A mower's cutting deck hangs from arms on two shafts that lie across the hull and swing through about 50° as the deck rises; with 300 mowers a year, 600 shafts are needed. Each turns on two fixed 16 mm pins whose collar faces stand 507.2 mm from the middle, through bought flanged bushes, 22 mm outside, 13 mm deep in the shaft and with a 3 mm flange, and needs 0.5 mm of play at each end. Lift arms stand fixed on it at 360 mm from the middle, and on one of the two shafts push-rod levers at 478 mm, where a stalled rod puts in 168 N m a side; wet grass and dust reach everything.

Torque is the first load. S235 tube of 28.6 mm with a 3.5 mm wall has a torsion modulus of 3090 mm³, so 168 N m gives 54 MPa of shear, with strength left for bending between arms and pins. A solid bar would be heavier and would need boring for the bushes.

Bush flanges and end play leave a length of 2 x (507.2 - 0.5 - 3) = 1007.4 mm, sawn square. The tube's 21.6 mm bore is just under the bush size, so each end is simply reamed to 22 mm, 20 mm deep, and keeps 3.3 mm of wall. Welding the levers can shrink the bore and pull the tube out of true, so the reaming comes after it. A reamer only follows the bore that it finds, so the welded tube is first pressed straight, to within 0.5 mm over its length, to bring the two seats into line.

If one push rod stops helping, half of the other's torque crosses the 720 mm between the arms. The shaft then twists by about 1°, which the deck can stand.

The part in OpenSCAD (millimetres):

```openscad
// Cross shaft.

$fn = 96;

T_SIDE = 3.04;
T_PLATE = 4.76;
HULL_Y = 518;
INNER_Y = HULL_Y - T_SIDE;
CROSS_D = 28.575;
CROSS_WALL = 3.5;
CROSS_BORE = CROSS_D - 2 * CROSS_WALL;
PIVOT_BUSH = [16, 22, 16, 28, 3];
PIVOT_COLLAR = 3;
BUSH_SEAT = 20;
END_PLAY = 0.5;
CROSS_HALF = INNER_Y - T_PLATE - PIVOT_COLLAR - END_PLAY - PIVOT_BUSH[4];
eps = 0.01;

module cross_shaft() {
    difference() {
        cylinder(d = CROSS_D, h = 2 * CROSS_HALF, center = true);
        cylinder(d = CROSS_BORE, h = 2 * CROSS_HALF + 2 * eps, center = true);
        // bush seats, one in each end
        for (end = [0, 1])
            mirror([0, 0, end])
                translate([0, 0, CROSS_HALF - BUSH_SEAT])
                    cylinder(d = PIVOT_BUSH[1], h = BUSH_SEAT + eps);
    }
}

cross_shaft();
```
